In the gear train of a boat servo, this gear takes the drive from one neighbour, slowing it 4 to 1, and passes it to the output wheel at 31 to 9; both neighbours turn about one axis, 7 mm from the fixed 1.2 mm pin on which this gear runs at up to 335 rpm in grease. Heights count from the gear below it on the pin: the driving pinion (10 teeth, module 0.28, shift +0.4) has full teeth up to 1.4 mm, its own wheel, 11.5 mm across, ends at -0.3, the output wheel (31 teeth, module 0.35, shift -0.45) lies from 1.6 to 4.2, and the cover's thrust face is at 4.65, with its wall 6 mm from the pin. A jammed rudder brings 46 N to the output wheel's teeth, and 200,000 gears are needed a year.

The ratios fix 40 teeth on the wheel and 9 on the pinion, with shifts of -0.4 and +0.45 that keep both centres at 7 mm. The positive shift also spares the small pinion most of its undercut.

At a jam the pinion's teeth bear 46 N / (2.6 x 0.35 x about 1/3) = 150 MPa. That rules out plastic, so I choose stainless 420 hardened to 50 HRC. A hob can't cut the pinion down to the wheel's face without cutting the wheel, so the gear is metal injection moulded in one piece, parted between the two.

The wheel's face is 1.2 mm, which leaves 0.4 mm to the output wheel, or 0.25 mm when the gear is lifted against the cover. Its underside is cored 0.7 mm deep between hub and rim, leaving a 0.5 mm web; the gate hides there, clear of the thrust face. The bore is 1.23 mm, 0.03 over the pin, because it stays as sintered. About 0.68 mm of steel remains under the pinion's roots. The whole is 4.5 mm high, for 0.15 mm of end play.

The part in CadQuery (millimetres):

```python
"""Gear 3."""

from math import acos, cos, pi, radians, sin, sqrt, tan
import cadquery as cq


class Teeth:
    def __init__(self, module, count, shift, addendum):
        self.module = module
        self.count = count
        self.shift = shift
        self.addendum = addendum


LEAD_IN, FINE_LEAD_IN = 0.3, 0.15
PRESSURE_ANGLE = 20
WHEEL_2 = Teeth(0.28, 40, -0.4, 1)
WHEEL_3 = WHEEL_2
PINION_3 = Teeth(0.35, 9, 0.45, 0.9)
BACKLASH = 0.08  # modules in each mesh, half off each gear
WHEEL_GAP = 0.35
RUNNING_PLAY = 0.03
GEAR_1_FACE, GEAR_2_FACE, GEAR_3_FACE, OUTPUT_FACE = 0.8, 1.0, 1.2, 2.6
GEAR_WEB = 0.5
RIM = 0.7
HUB_D = 3.6
GEAR_1_Z = 20.1
GEAR_2_Z = GEAR_1_Z + GEAR_1_FACE + WHEEL_GAP
GEAR_3_Z = GEAR_2_Z + GEAR_2_FACE + WHEEL_GAP
OUTPUT_Z = GEAR_3_Z + GEAR_3_FACE + WHEEL_GAP
WHEEL_TOP = OUTPUT_Z + OUTPUT_FACE
GEAR_3_TOP = WHEEL_TOP + WHEEL_GAP
PIN_D = 1.2


def polar(r, angle):
    return r * cos(angle), r * sin(angle)


def tip_r(teeth):
    return teeth.module * (teeth.count / 2 + teeth.shift + teeth.addendum)


def root_r(teeth):
    return teeth.module * (teeth.count / 2 + teeth.shift - 1.25)


def involute(teeth, z, turn=0):
    """A spur gear's outline at height z, with round roots and one tooth at the angle turn."""
    alpha, pitch = radians(PRESSURE_ANGLE), 2 * pi / teeth.count
    base = teeth.module * teeth.count / 2 * cos(alpha)
    start = max(base, root_r(teeth) + 0.2 * teeth.module)
    at_base = (pi / 2 + 2 * teeth.shift * tan(alpha) - BACKLASH / 2) / teeth.count + tan(alpha) - alpha
    radii = [start + (tip_r(teeth) - start) * (k / 4) ** 1.5 for k in range(5)]
    flank = [(r, at_base - sqrt((r / base) ** 2 - 1) + acos(base / r)) for r in radii]
    outline = cq.Workplane("XY", origin=(0, 0, z))
    for k in range(teeth.count):
        middle = radians(turn) + k * pitch
        rising = [polar(r, middle - half) for r, half in flank]
        falling = [polar(r, middle + half) for r, half in reversed(flank)]
        outline = (
            outline.spline(rising)
            .threePointArc(polar(tip_r(teeth), middle), falling[0])
            .spline(falling)
            .threePointArc(polar(root_r(teeth), middle + pitch / 2), polar(start, middle + pitch - flank[0][1]))
        )
    return outline.close()


def lead_in(d, z, up=True, size=LEAD_IN):
    """The chamfer at the mouth of a hole at height z; up: the mouth opens upward."""
    if up:
        return cq.Workplane(obj=cq.Solid.makeCone(d / 2, d / 2 + size, size, cq.Vector(0, 0, z - size)))
    return cq.Workplane(obj=cq.Solid.makeCone(d / 2 + size, d / 2, size, cq.Vector(0, 0, z)))


def end_chamfer(d, z, size, up=True):
    """What a chamfer takes off the end of a shaft or pinion at height z; up: it is the upper end."""
    way = 1 if up else -1
    corners = [(d / 2 - size, z), (d / 2 + 0.1, z - way * (size + 0.1)), (d / 2 + 0.1, z)]
    return cq.Workplane("XZ").polyline(corners).close().revolve(360, (0, 0), (0, 1))


def coring(wheel, depth):
    """The recess under a wheel, between hub and rim; the mould's gate lies in it, clear of all that runs"""
    hub = cq.Workplane("XY").circle(HUB_D / 2).extrude(depth, taper=-3)
    return cq.Workplane("XY").circle(root_r(wheel) - RIM).extrude(depth, taper=3).cut(hub)


wheel = WHEEL_3
face = GEAR_3_FACE
pinion = PINION_3
height = GEAR_3_TOP - GEAR_3_Z
shaft_d = PIN_D
pinion_turn = 0

bore = shaft_d + RUNNING_PLAY
result = (
    involute(wheel, 0)
    .extrude(face)
    .union(involute(pinion, face, pinion_turn).extrude(height - face))
    .cut(end_chamfer(2 * tip_r(pinion), height, FINE_LEAD_IN))
    .cut(coring(wheel, face - GEAR_WEB))
    .cut(cq.Workplane("XY").circle(bore / 2).extrude(height))
    .cut(lead_in(bore, 0, up=False, size=FINE_LEAD_IN))
)
```
